Between its main screws, a solid wood worktop may try to lift off the cabinet's ends as it cups. Small ties in the inside corner, where worktop and cabinet side meet at 90°, hold it down.

- Screws in both boards: 4 mm pan heads, 7.6 mm across, each 20 mm from the corner.
- Pull at each tie: allow 50 N upward on the worktop screw.
- The user fits them with a screwdriver from the cabinet's open front, and reaches past them when storing boxes.
- Dry indoor air.
- 8,000 a year.

At 8,000 a year a small progressive die pays, so this is a bent strip of DC01 steel, 1.9 mm thick and 20 wide, zinc plated.

The worst bending is where the upright leg runs into the bend, 19 mm from the worktop screw's line: 50 N x 19 mm over a section modulus of 12 mm³ gives about 79 MPa. That is well inside what mild steel takes.

Both legs are 30 long, which leaves 10 mm of metal beyond each screw's centre. The holes are 4.5 mm, a little loose on the screws, so the tie can seat against both boards. The bend has a 2.9 mm inside radius and ends 4.8 from the corner, so the screw heads sit on flat metal. The free corners are rounded 3 mm, since hands pass close by. With equal legs and holes, it fits either way round.

The model, in FreeCAD:

```python
"""Angle bracket."""

import FreeCAD as App
import Part
from FreeCAD import Vector

SHEET, BEND_R, SHEET_CORNER = 1.9, 2.9, 3
ANGLE_LEG = 30
ANGLE_W = 20
ANGLE_HOLE = 20
CLEAR_4 = 4.5

# A strip bent over at the top, with its outer corner at the origin.
points = [(0, 0), (0, -ANGLE_LEG), (SHEET, -ANGLE_LEG), (SHEET, -SHEET), (ANGLE_LEG, -SHEET), (ANGLE_LEG, 0), (0, 0)]
profile = Part.makePolygon([Vector(x, -ANGLE_W / 2, z) for x, z in points])
angle = Part.Face(profile).extrude(Vector(0, ANGLE_W, 0))
outer = [e for e in angle.Edges if e.CenterOfMass.isEqual(Vector(0, 0, 0), 1e-6)]
angle = angle.makeFillet(BEND_R + SHEET, outer)
inner = [e for e in angle.Edges if e.CenterOfMass.isEqual(Vector(SHEET, 0, -SHEET), 1e-6)]
angle = angle.makeFillet(BEND_R, inner)

# ends: the only edges as long as the sheet is thick
ends = [e for e in angle.Edges if abs(e.Length - SHEET) < 1e-6]
angle = angle.makeFillet(SHEET_CORNER, ends)

# worktop screw
angle = angle.cut(Part.makeCylinder(CLEAR_4 / 2, SHEET, Vector(ANGLE_HOLE, 0, 0), Vector(0, 0, -1)))
# side screw
angle = angle.cut(Part.makeCylinder(CLEAR_4 / 2, SHEET, Vector(0, 0, -ANGLE_HOLE), Vector(1, 0, 0)))

result = angle
Part.show(result)
```
